- Holds the upper bearing and seal of an upright shaft on top of a case. The bearing runs in its own 15 ml of grease, topped up from outside; oil lies below.
- Heights in mm from the case's top face.
- Case: 76 bore; a shim lies on a ledge, its top at −10, and alone must set the height. It is 0.5 thick as drawn, and ground at assembly to between 0.3 and 0.7. Six M3 threads on a 68 circle lie under it. The shim's bore is 62.
- Bearing: cup 62 outside, from −7 to +5, pressing downward.
- Seal: 55 × 75 × 8, outer face at +18.5.
- Shaft: 38 diameter below −9, with a 55 flange above +10 whose face, at +20, carries a dial. The holder must stay below it.
- Loads: 1,300 N down, 1,540 N sideways.
- Room across: 90.
- 600 needed yearly.

Only the spigot's end may set the height, so the 85 mm flange stops 0.4 mm above the case and the spigot rests on the shim. That is with the 0.5 mm shim; one ground to 0.3 mm lets the holder sink by 0.2 mm. A gap of only 0.2 mm would then be gone, and the flange might land first; 0.4 mm leaves 0.2 mm with the thinnest shim. The bearing's cup sits on a 3 mm shoulder just inside the shim's edge. There the shear is 1,300 / (π · 62 · 3) = 2.2 MPa.

Bearing thrust presses the holder down, so six M3 × 20 screws are enough. Their heads lie under the seal, which leaves the top clean but means a new seal whenever they are undone.

A lip below the spigot comes within 0.3 mm of the shaft and keeps the grease in its chamber. A 6 mm side hole takes a press-in nipple, and a 2 mm way leads from it to the space under the seal. An O-ring groove seals the spigot.

C45 is turned, with spigot and bearing seat in one chucking so that they share an axis, then drilled and blackened.

The part in CadQuery (millimetres):

```python
"""Upper holder. A grease chamber for the large bearing: fed under the seal from the nipple, and closed below by a lip round the shaft."""

from math import radians, tan
import cadquery as cq

HEIGHT = 90
CLEARANCE = {3: 3.4, 4: 4.5}  # ISO 273
BEARING_32908 = (40, 62, 15, 15, 12)
OUTPUT_SEAL = (55, 75, 8)
GROOVE_W = 2
GROOVE_DEPTH = 1.15
SLIP = 0.03
BREAK = 0.5
CHAMFER = 1
SUNK = 0.5
FLANGE_Z = 110
FLANGE_T = 12
TURRET_D = 38
BIG_CUP_D, BIG_W = BEARING_32908[1:3]
UPPER_CUP_Z = FLANGE_Z - FLANGE_T - BIG_W
UPPER_D, UPPER_H = 85, 19
UPPER_SPIGOT_D, UPPER_SPIGOT, UPPER_BORE, UPPER_GAP = 76, 10, 55, 0.4  # the thinnest shim takes 0.2 of the gap
UPPER_PCD = 68
UPPER_SCREWS = 6
UPPER_M = 3
UPPER_POCKET_D = 6
LIP_D, LIP_T, LIP_GAP, NIPPLE_D, NIPPLE_L, NIPPLE_H, GREASE_WAY_D = 59, 2.5, 0.3, 6, 6, 6.5, 2
UPPER_SEAT_Z, SEAL_SEAT = UPPER_CUP_Z + BEARING_32908[4], UPPER_H - SUNK - OUTPUT_SEAL[2]


def groove(d, z, width=GROOVE_W, depth=GROOVE_DEPTH):
    """Ring that cuts a groove in the diameter d, centred on z; as it stands, for an O-ring."""
    return (
        cq.Workplane("XY", origin=(0, 0, z - width / 2))
        .circle((d + 1) / 2)
        .circle(d / 2 - depth)
        .extrude(width)
    )


# Half section from (diameter, z) corners
UPPER_OUTSIDE = [
    (LIP_D - 2 * BREAK, -UPPER_SPIGOT - LIP_T),
    (LIP_D, -UPPER_SPIGOT - LIP_T + BREAK),
    (LIP_D, -UPPER_SPIGOT),
    (UPPER_SPIGOT_D - SLIP - 2 * BREAK, -UPPER_SPIGOT),
    (UPPER_SPIGOT_D - SLIP, -UPPER_SPIGOT + BREAK),
    (UPPER_SPIGOT_D - SLIP, UPPER_GAP),
    (UPPER_D, UPPER_GAP),
    (UPPER_D, UPPER_H - CHAMFER),
    (UPPER_D - 2 * CHAMFER, UPPER_H),
]
UPPER_INSIDE = [
    (OUTPUT_SEAL[1] + 2 * BREAK, UPPER_H),
    (OUTPUT_SEAL[1], UPPER_H - BREAK),
    (OUTPUT_SEAL[1], SEAL_SEAT),
    (UPPER_PCD, SEAL_SEAT),
    (UPPER_PCD, UPPER_SEAT_Z - HEIGHT),
    (BIG_CUP_D, UPPER_SEAT_Z - HEIGHT),
    (BIG_CUP_D, UPPER_CUP_Z - HEIGHT),
    (UPPER_BORE, UPPER_CUP_Z - HEIGHT),
    (UPPER_BORE, -UPPER_SPIGOT),
    (TURRET_D + 2 * LIP_GAP, -UPPER_SPIGOT),
    (TURRET_D + 2 * LIP_GAP, -UPPER_SPIGOT - LIP_T),
]
NIPPLE_SEAT = (0, UPPER_D / 2, NIPPLE_H)

holder = (
    cq.Workplane("XZ")
    .polyline([(d / 2, z) for d, z in UPPER_OUTSIDE + UPPER_INSIDE])
    .close()
    .revolve(360, (0, 0, 0), (0, 1, 0))
    .cut(groove(UPPER_SPIGOT_D, -UPPER_SPIGOT / 2))
)

# Screw holes, with pockets for the heads
screws = cq.Workplane("XY", origin=(0, 0, UPPER_SEAT_Z - HEIGHT)).polarArray(UPPER_PCD / 2, 0, 360, UPPER_SCREWS)
holder = holder.cut(screws.circle(CLEARANCE[UPPER_M] / 2).extrude(-UPPER_H))
holder = holder.cut(screws.circle(UPPER_POCKET_D / 2).extrude(UPPER_H))

# Blind hole for the nipple, with the point of a 140 degree drill
nipple_hole = (
    cq.Workplane("XY", origin=NIPPLE_SEAT)
    .polyline([
        (0, 0),
        (NIPPLE_D / 2, 0),
        (NIPPLE_D / 2, -NIPPLE_L - 1),
        (0, -NIPPLE_L - 1 - NIPPLE_D / 2 * tan(radians(20))),
    ])
    .close()
    .revolve(360, (0, 0, 0), (0, 1, 0))
)
grease_way = cq.Workplane("XZ", origin=NIPPLE_SEAT).circle(GREASE_WAY_D / 2).extrude(2 * NIPPLE_L)

result = holder.cut(nipple_hole).cut(grease_way)
```
